- Job: ties a pool pump to its filter tank on the ground. 30,000 a year, outdoors in sun and wet.
- Datum: floor under the tank's axis; x right, y rear, z up, in mm.
- The tank stands on its own feet. The front one, 66 across at (0, -137), comes down inside this part. Two 36 mm pegs at (±99, -99), ending 3 above the floor, must be held in place.
- The tank's underside is a dish: 26 high at radius 107, 44 at radius 158. Ribs inside radius 98 reach down to 1.
- The pump, about 7 kg, rests at height 46 on a foot (x -8 to 189, y -367 to -253) and a leg (x -115 to -92, y -325 to -295).
- M6 carriage bolts with 16 mm heads hold the foot at (76, -354) and (76, -266). Their nuts are undone by hand from above; the bolts must neither turn nor drop.

The part is a low table for the pump with sockets for the tank, so I make it a ribbed PP tray, injection moulded in an open-and-shut mould. The PP must be a UV-stabilised grade, since plain PP turns brittle in the sun. The skin is 3.5 mm, the skirt leans 4°, and the ribs underneath reach the floor.

The top lies at 46 mm for the pump. Within 165 mm of the tank's axis it drops to 25 mm, just over 1 mm below the dish, and inside 108 mm it is open for the tank's ribs. A bay at the front of that opening lets the front foot through to the ground.

The peg sockets are 37 mm across at the mouth, about 0.5 mm clear all round, with a 3 mm floor.

At each bolt the top is 10.5 mm thick, with a 6.7 mm square hole that stops the bolt turning. Two claws with 1 mm barbs snap over the head and keep it up. Windows above the barbs let the mould form them without a slide. Two further 6.8 mm holes are spare.

The part in FreeCAD (millimetres):

```python
"""Base."""

import FreeCAD as App
import Part
from FreeCAD import Vector
from math import acos, asin, cos, degrees, radians, sin, tan

DRAFT = 0.6
SLOPE = tan(radians(DRAFT))
THIN = 3
BASE_W, BASE_H, BASE_BACK, BASE_WALL, BASE_DRAFT = 328, 46, -68, 3.5, 4
BASE_FRONT = BASE_BACK - BASE_W
STEP_R, STEP_Z, CUTOUT_R = 165, 25, 108  # the base drops and opens under the tank's floor
BASE_RIBS_X, BASE_RIBS_Y = (-105, -50, 50, 110), (-190, -240, -310)
BOLT_X, BOLT_Y, SPARE_X, SPARE_Y = 76, 44, 30, 49  # pump bolts and spare holes, y from the pump's axis
BOLT_PAD = 10.5
CLAW_R, CLAW_W, CLAW_T, CLAW_BARB = 8.3, 6, 1.6, 1  # two claws hold each bolt's head while its wing nut is off
CLAW_Z = BASE_H - BOLT_PAD - 0.9
FOOT_AT = 137
FOOT_D = 66
PEG_AT = 140
PEG_D = 36
PEG_ANGLES = (225, 315)  # the pegs that stand in the base
PUMP_Y = -310

ORIGIN = Vector(0, 0, 0)
UP = Vector(0, 0, 1)


def post(d, z0, z1, slope=SLOPE):
    """A round boss or cored hole, d across at z0."""
    ends = [(z0, d / 2), (z1, d / 2 - abs(z1 - z0) * slope)]
    (low, r_low), (high, r_high) = sorted(ends)
    return Part.makeCone(r_low, r_high, high - low, Vector(0, 0, low))


def rib(x0, x1, t, z0, z1):
    """A straight wall along x, t thick at z0, narrowing down to z1."""
    h = abs(z1 - z0)
    d = h * SLOPE
    wall = Part.makeWedge(x0, 0, -t / 2, -t / 2 + d, x0 + d, x1, h, t / 2, t / 2 - d, x1 - d)
    wall.rotate(ORIGIN, Vector(1, 0, 0), 90 if z1 > z0 else -90)
    return wall.translated(Vector(0, 0, z0))


def polar(r, angle):
    return r * cos(radians(angle)), r * sin(radians(angle))


def tapered(arcs, height, draft):
    """A solid that narrows upwards from a smooth outline.

    The outline runs counterclockwise through arcs (x, y, r, start, end), joined by
    straight lines. Hollow arcs have end < start.
    """
    inward = height * tan(radians(draft))
    walls, ends = [], []
    for x, y, r, start, end in arcs:
        center = Vector(x, y, 0)
        r_top = r - inward if end > start else r + inward
        first, last = [
            (center + Vector(*polar(r, angle), 0), center + Vector(*polar(r_top, angle), height))
            for angle in (start, end)
        ]
        line = Part.makeLine(*(first if end > start else last))
        walls.append(line.revolve(center, UP, abs(end - start)))
        ends.append((first, last))
    for (_, (a, b)), ((c, d), _) in zip(ends, ends[1:] + ends[:1]):
        if a.distanceToPoint(c) > 1e-6:
            walls.append(Part.Face(Part.makePolygon([a, c, d, b, a])))
    caps = []
    for z in (0, height):
        edges = [e for wall in walls for e in wall.Edges if all(abs(v.Z - z) < 1e-6 for v in e.Vertexes)]
        caps.append(Part.Face(Part.Wire(Part.sortEdges(edges)[0])))
    return Part.makeSolid(Part.makeShell(walls + caps))


def base_plan(inset):
    """The base's four corners, from the back right one."""
    back_x, back_y = BASE_W / 2 - 14, BASE_BACK - 14
    front_x, front_y = BASE_W / 2 - 50, BASE_FRONT + 50
    return [
        (back_x, back_y, 14 - inset, 0, 90),
        (-back_x, back_y, 14 - inset, 90, 180),
        (-front_x, front_y, 50 - inset, 180, 270),
        (front_x, front_y, 50 - inset, 270, 360),
    ]


def base_body(inset):
    body = tapered(base_plan(inset), BASE_H - inset, BASE_DRAFT)
    top = max(body.Faces, key=lambda face: face.CenterOfMass.z)
    body = body.makeFillet(7 - inset, top.Edges)
    body = body.cut(post(2 * (STEP_R + inset), BASE_H + 1, STEP_Z - inset, 0.03))
    body = body.cut(post(2 * (CUTOUT_R + inset), BASE_H, -1, 0.03))
    # the seam of the foot's cone is turned into the cutout
    foot = post(FOOT_D + 8 + 2 * inset, BASE_H + 2, -1, 0.03).rotated(ORIGIN, UP, 90)
    return body.cut(foot.translated(Vector(0, -FOOT_AT, 0)))


BASE_BOLTS = [(BOLT_X, PUMP_Y + side * BOLT_Y) for side in (-1, 1)]
SPARE_HOLES = [(SPARE_X, PUMP_Y + side * SPARE_Y) for side in (-1, 1)]

pegs = [polar(PEG_AT, angle) for angle in PEG_ANGLES]
under = BASE_H - BASE_WALL
claw = [(CLAW_R - 0.5, under + 1), (CLAW_R + CLAW_T + 0.1, under + 1), (CLAW_R + CLAW_T - 0.05, CLAW_Z - 2.6), (CLAW_R + 0.3, CLAW_Z - 2.6),
        (CLAW_R - CLAW_BARB, CLAW_Z - 0.5), (CLAW_R - CLAW_BARB, CLAW_Z), (CLAW_R - 0.5, CLAW_Z)]
profile = Part.makePolygon([Vector(x, -CLAW_W, z) for x, z in claw + claw[:1]])
hook = Part.Face(profile).extrude(Vector(0, 2 * CLAW_W, 0))
hook = hook.common(rib(0, 2 * CLAW_R, CLAW_W, BASE_H, CLAW_Z - THIN))
holder = [hook, hook.mirror(ORIGIN, Vector(1, 0, 0)), post(13.5, BASE_H, BASE_H - BOLT_PAD)]

room = base_body(BASE_WALL)
for x in BASE_RIBS_X:
    wall = rib(-BASE_BACK + 75, -BASE_FRONT, 2.4, BASE_H, -1)
    room = room.cut(wall.rotated(ORIGIN, UP, -90).translated(Vector(x, 0, 0)))
for y in BASE_RIBS_Y:
    room = room.cut(rib(-BASE_W / 2, BASE_W / 2, 2.4, BASE_H, -1).translated(Vector(0, y, 0)))
for x, y in pegs:
    room = room.cut(post(PEG_D + 7, STEP_Z, -1).translated(Vector(x, y, 0)))
for x, y in BASE_BOLTS:
    for piece in holder:
        room = room.cut(piece.translated(Vector(x, y, 0)))

base = base_body(0)
# the lip at the floor
LIP = 2
cutout_r = CUTOUT_R - BASE_H * 0.03
foot_r = (FOOT_D + 8) / 2 - (BASE_H + 2) * 0.03
# where the cutout meets the back edge, and where it meets the foot's opening, seen from both centres
back_at = degrees(asin(-BASE_BACK / cutout_r))
tip_at = degrees(acos((FOOT_AT**2 + cutout_r**2 - foot_r**2) / (2 * FOOT_AT * cutout_r)))
foot_tip_at = degrees(acos((FOOT_AT**2 + foot_r**2 - cutout_r**2) / (2 * FOOT_AT * foot_r)))
opening = [
    (*polar(cutout_r, -back_at), LIP, 90, 180 - back_at),
    (0, 0, cutout_r - LIP, -back_at, tip_at - 90),
    (*polar(cutout_r, tip_at - 90), LIP, 90 + tip_at, 270 - foot_tip_at),
    (0, -FOOT_AT, foot_r - LIP, 90 - foot_tip_at, foot_tip_at - 270),
    (*polar(cutout_r, 270 - tip_at), LIP, foot_tip_at - 90, 90 - tip_at),
    (0, 0, cutout_r - LIP, 270 - tip_at, 180 + back_at),
    (*polar(cutout_r, 180 + back_at), LIP, back_at, 90),
]
corners = base_plan(-LIP)
lip = tapered(corners[:1] + opening + corners[1:], 2.5, 10)
base = base.fuse(lip).cut(room)
for x, y in pegs:
    base = base.cut(post(PEG_D + 1, STEP_Z + 1, THIN).translated(Vector(x, y, 0)))

# square holes that keep the carriage bolts from turning
neck = rib(-6.7 / 2, 6.7 / 2, 6.7, BASE_H - BOLT_PAD, BASE_H)
# the openings over the barbs of a bolt's claws
window = rib(CLAW_R - 2.5, CLAW_R + 0.1, CLAW_W + 0.6, BASE_H, CLAW_Z)
for x, y in BASE_BOLTS:
    base = base.cut(neck.translated(Vector(x, y, 0)))
    for angle in (0, 180):
        base = base.cut(window.rotated(ORIGIN, UP, angle).translated(Vector(x, y, 0)))
for x, y in SPARE_HOLES:
    base = base.cut(post(6.8, BASE_H, under - 1).translated(Vector(x, y, 0)))

result = base.removeSplitter()
Part.show(result)
```
